- Pivot for an oven door that hangs on two hinges, 176 mm apart, and swings 180°.
- Each hinge has three knuckles in line, bored 5.2 mm. The middle one is 40 mm high and belongs to the door. Those above and below it are about 20 mm high and belong to the cabinet. Overall height is 80 mm.
- The cabinet's knuckles are 304 stainless steel; the door's is mild steel.
- The door is hung last, so the pin goes in from above through assembled knuckles. It must not work its way out, and must come out again for service.
- Load: the door weighs 44 N, centred 182 mm from the axis. Someone may also press down with 60 N on its far edge, 360 mm out.
- No regular oiling.
- Yearly need: 800.

Weight and a hand on the open door pull the two hinges apart sideways: (60 × 360 + 44 × 182) / 176 = 168 N on each pin. The door's knuckle spreads this over 40 mm, and the cabinet's carry it over 20 mm at either end. A 5 mm pin then bends at 168 × 10 / (π × 5³ / 32) = 137 MPa, about a third of what hard-drawn phosphor bronze yields at.

Bronze also suits the rubbing pair. A stainless pin could gall in the stainless knuckles, all the more without oil.

The pin is turned from bar, 84.4 mm long and the same at both ends. In the 5.2 mm bores it has 0.2 mm of play. A 4 mm groove near each end takes an E-clip. The grooves' inner edges are 80.4 mm apart, so the clips leave the 80 mm stack 0.4 mm free. With one clip off, the pin slides out. Chamfered ends help it find the next knuckle.

CAD program (build123d, mm):

```python
"""Hinge pin."""

from build123d import *

PIN_D = 5
CLIP_GROOVE = 4
CLIP_SLOT = 0.8
CLIP_END = 2
LEAF_H = 80
KNUCKLE_PLAY = 0.4
PIN_L = LEAF_H + KNUCKLE_PLAY


def turned(*steps, mode=Mode.ADD):
    """A revolved profile of (diameter, z) steps."""
    with BuildSketch(Plane.XZ) as profile:
        Polygon((0, steps[0][1]), *[(d / 2, z) for d, z in steps], (0, steps[-1][1]), align=None)
    revolve(profile.sketch, Axis.Z, mode=mode)


def clip_end(z):
    """The end of a pin, with the groove of an E-clip from z on."""
    return [(PIN_D, z), (CLIP_GROOVE, z), (CLIP_GROOVE, z + CLIP_SLOT), (PIN_D, z + CLIP_SLOT), (PIN_D, z + CLIP_END - 0.4), (PIN_D - 0.8, z + CLIP_END)]


with BuildPart() as pin:
    turned((PIN_D, 0), *clip_end(PIN_L / 2))
    mirror(about=Plane.XY)

result = pin.part
```
